- Holds the moving water column that drives a pool cleaner. Each time a valve below shuts, the column's momentum jolts the head.
- Needed: at least 0.3 N·s for each full stop from 85 l/min, and free passage for 10 mm pebbles.
- Datum: the tube's lower end, z = 0, inside the valve's soft cuff. The cuff has a 27.1 mm bore and ends at z = 16. A locking ring squeezes it from z = 5.3 to 10.3.
- Four guide ribs at z = 190 to 193 leave 28.8 mm between them.
- The surrounding bore narrows to 32 mm at z = 190. At least 1.5 mm must stay open all round, for suction to reach the valve.
- The hose begins at z = 295, and the tube must end before it.
- The owner pushes it down by hand to remove the valve.
- Chlorinated water; 40,000 a year.

Momentum is density × length × flow, so the bore doesn't enter into it. The length must be at least 0.3 / (1,000 × 0.00142) = 0.21 m. At 256 mm each stop gives 0.36 N·s, and the tube ends 39 mm short of the hose.

The outside is 28.5 mm. It stretches the cuff by 0.7 mm a side, slides between the guide ribs and leaves 1.8 mm open in the narrowest surrounding bore. A small barb near the lower end grips the cuff just below the locking ring. A 32 mm ridge at z = 16 stops the cuff and pushes the valve out when the tube is pressed down. Twelve grooves, 0.3 mm deep, ring the tube from z = 194.

One core of this length would be slender and need draft all the way. Two cores meeting in the middle halve that. The bore goes from 25.7 mm at the ends to 23.3 mm midway, well over a pebble's size. ABS is stiff and cheap, and this piece lies out of the sun.

CAD program (build123d, mm):

```python
"""Long tube. Origin at the barbed end, which lies in the diaphragm's cuff."""

import math
from build123d import *

MOUTH_S = -10
TUBE_S = 107
DRAFT = 0.6
SLOPE = math.tan(math.radians(DRAFT))
DIAPHRAGM_L = 133
TUBE_D, TUBE_BORE, TUBE_L, TUBE_RIDGE_D = 28.5, 25.7, 256, 32
BAND_Z, BAND_GROOVES, BAND_PITCH = 194, 12, 3


def tube_bore():
    return [(TUBE_BORE / 2, 0), (TUBE_BORE / 2 - TUBE_L / 2 * SLOPE * 0.9, TUBE_L / 2), (TUBE_BORE / 2, TUBE_L)]


r, ridge = TUBE_D / 2, MOUTH_S + DIAPHRAGM_L - TUBE_S
band = [(r - deep, BAND_Z + k * BAND_PITCH + z) for k in range(BAND_GROOVES) for deep, z in ((0, 0), (0.3, 0.5), (0, 1))]
with BuildPart() as part:
    with BuildSketch(Plane.XZ):
        Polygon((r - 0.4, 0), (r + 0.5, 3), (r, 3.3), (r, ridge), (TUBE_RIDGE_D / 2, ridge), (TUBE_RIDGE_D / 2, ridge + 1.5), (r, ridge + 3), *band, (r, TUBE_L - 1), (r - 0.4, TUBE_L), *reversed(tube_bore()))
    revolve(axis=Axis.Z)

result = part.part
```
